- Upright wall between a tenants' breaker column and a sealed meter column, in an outdoor cabinet; 2,000 a year.
- Datum: x from the left wall, height from the lower edge, depth from the back.
- Left face at x 202.5, heights 4 to 2,018; back sheet at depth 1.5, covers seat at 205.5.
- Bare live bars cross at depth 49 to 57, heights 1,018 to 1,343: 12.7 air.
- Meters at heights 734, 1,217, 1,700. Below each, three straps swing through: depth 104 to 142, 358 to 247.5 down; 13 air beside and below. A barrier covers them: 4 mm rivets at (down, depth) 362/83, 250/83, 235/145.
- Installers reach through below height 200 and above 1,800.
- M5 cover screws: x 216.5, heights 282, 903.5, 1,386.5; seal tabs 19 x 1.5 at x 211, 21 lower.
- 4 mm studs: height 100, depth 193; height 1,917, depth 194.6.
- Welded meter ledges push back 225 N each.

One tall sheet can do all of this if it is a channel: a web with a flange at front and back. I use 1.5 mm galvanised steel, punched and tapped on the turret and bent twice on the brake, then coated with the welded cabinet.

The back flange, 20 mm wide, gives room for spot welds to the back sheet. The front flange reaches x 224, so the covers have a seat and the M5 screws have metal round them. Their holes are extruded, which doubles the thread to 3 mm.

The bus window is 352 x 34 mm and leaves 13 mm of air to the bars at the nearest point. Each strap window is 127 x 64 mm: 13 mm clear below, behind and in front of the straps. Its top is 3.5 mm above their upturned ends, so that they can be swung through.

Two windows of 170 x 135 mm, one near each end, let the installer reach the rooms there. Slots of 2 x 20 mm pass the seal tabs.

CAD program (CadQuery, mm):

```python
"""Divider, lying on its back: X is x from the left wall, Y the height, Z the depth from the back."""

import cadquery as cq

T = 1.5  # sheet
BEND = 2 * T  # the sheet ends so far below the cabinet's top
LONG_R = 3
HEIGHT = 2021
FACE = 207  # outer face of the covers
SEAT = FACE - T  # front of the flanges that they lie on
BODY_TOP = HEIGHT - BEND
FLOOR_Z, LAP = 2.5, 20  # underside of the bottom wall; width of spot-welded flanges
DIVIDER_X, DIVIDER_FLANGE_X = 202.5, 224
WIREWAY, WIREWAYS = (170, 135), [(109, 87.5), (1912, 87.5)]  # windows from the tenants' column to the unsealed rooms below and above the meters
METER_X, PITCH = 382, 483
SOCKETS = [734 + k * PITCH for k in range(3)]
RETAINER_T = 1.6
END_SCREW_Z = (100, 1917)
BLANK_STUD = 4
HOOK_Z = -14
BLANK_STUDS = [(z, face + HOOK_Z) for z, face in zip(END_SCREW_Z, (FACE, FACE + RETAINER_T))]
THREAD = 5
SEAL_Z = [282, SOCKETS[1] - 313.5, SOCKETS[2] - 313.5]
SEAL_SCREW_DX = 165.5
SEAL_TAB_DX = 171
SEAL_TAB_DROP = 21
SEAL_TAB_W = 19
SEAL_SCREWS = [(METER_X - SEAL_SCREW_DX, z) for z in SEAL_Z]
SEAL_TABS = [(METER_X - SEAL_TAB_DX, z - SEAL_TAB_DROP) for z in SEAL_Z]
RIVET_HOLE = 4.1
BUS_Z = 1180.5
BUS_T, BUS_D = 8, 49
BUS_MIDDLE_D = BUS_D + BUS_T / 2
BUS_WINDOW = (352, 34)
PASS_DZ, PASS_D = (-371, -244), (91, 155)  # window of the three straps: heights from a meter's centre, and depths
PASS_RIVETS = [(-362, 83), (-250, 83), (-235, 145)]


def web():
    """Workplane on the outer face of the web, with x along Y and y along Z."""
    return cq.Workplane("YZ", origin=(DIVIDER_X, 0, 0))


def windows(size, places, r=2):
    """Rounded rectangles through the web."""
    return web().pushPoints(places).rect(*size).extrude(T).edges("|X").fillet(r)


def holes(d, places):
    return web().pushPoints(places).circle(d / 2).extrude(T)


def collar_height(t):
    """As high as the sheet is thick, if the hole's metal gives so much."""
    return min(t, 0.22 * THREAD + 0.4 * t)


# Bent sheet: front flange, web and back flange
outer_r = LONG_R + T
bend_x = DIVIDER_X + outer_r
inner_x = DIVIDER_X + T
divider = (
    cq.Workplane("XZ", origin=(0, FLOOR_Z + T, 0))
    .moveTo(DIVIDER_FLANGE_X, SEAT)
    .lineTo(bend_x, SEAT)
    .tangentArcPoint((DIVIDER_X, SEAT - outer_r), relative=False)
    .lineTo(DIVIDER_X, T + outer_r)
    .tangentArcPoint((bend_x, T), relative=False)
    .lineTo(DIVIDER_X + LAP, T)
    .lineTo(DIVIDER_X + LAP, 2 * T)
    .lineTo(bend_x, 2 * T)
    .tangentArcPoint((inner_x, T + outer_r), relative=False)
    .lineTo(inner_x, SEAT - outer_r)
    .tangentArcPoint((bend_x, SEAT - T), relative=False)
    .lineTo(DIVIDER_FLANGE_X, SEAT - T)
    .close()
    .extrude(-(BODY_TOP - FLOOR_Z - T))
)

pass_window = (PASS_DZ[1] - PASS_DZ[0], PASS_D[1] - PASS_D[0])
pass_places = [(s + sum(PASS_DZ) / 2, sum(PASS_D) / 2) for s in SOCKETS]
divider = (
    divider.cut(windows(BUS_WINDOW, [(BUS_Z, BUS_MIDDLE_D)], r=3))
    .cut(windows(WIREWAY, WIREWAYS))
    .cut(windows(pass_window, pass_places))
    .cut(holes(RIVET_HOLE, [(s + dz, d) for s in SOCKETS for dz, d in PASS_RIVETS]))
    .cut(holes(BLANK_STUD, BLANK_STUDS))
)

# In the front flange: the threads of the sealing screws, and the slots of the seal tabs
foot = SEAT - T - collar_height(T)
flange = cq.Workplane("XY", origin=(0, 0, foot))
collars = flange.pushPoints(SEAL_SCREWS).circle((THREAD + T) / 2).extrude(SEAT - T - foot)
threads = flange.pushPoints(SEAL_SCREWS).circle(THREAD / 2).extrude(SEAT - foot)
slots = (
    cq.Workplane("XY", origin=(0, 0, SEAT - T))
    .pushPoints(SEAL_TABS)
    .rect(T + 0.5, SEAL_TAB_W + 1)
    .extrude(T)
    .edges("|Z")
    .fillet(0.5)
)
divider = divider.union(collars).cut(threads).cut(slots)

result = divider
```
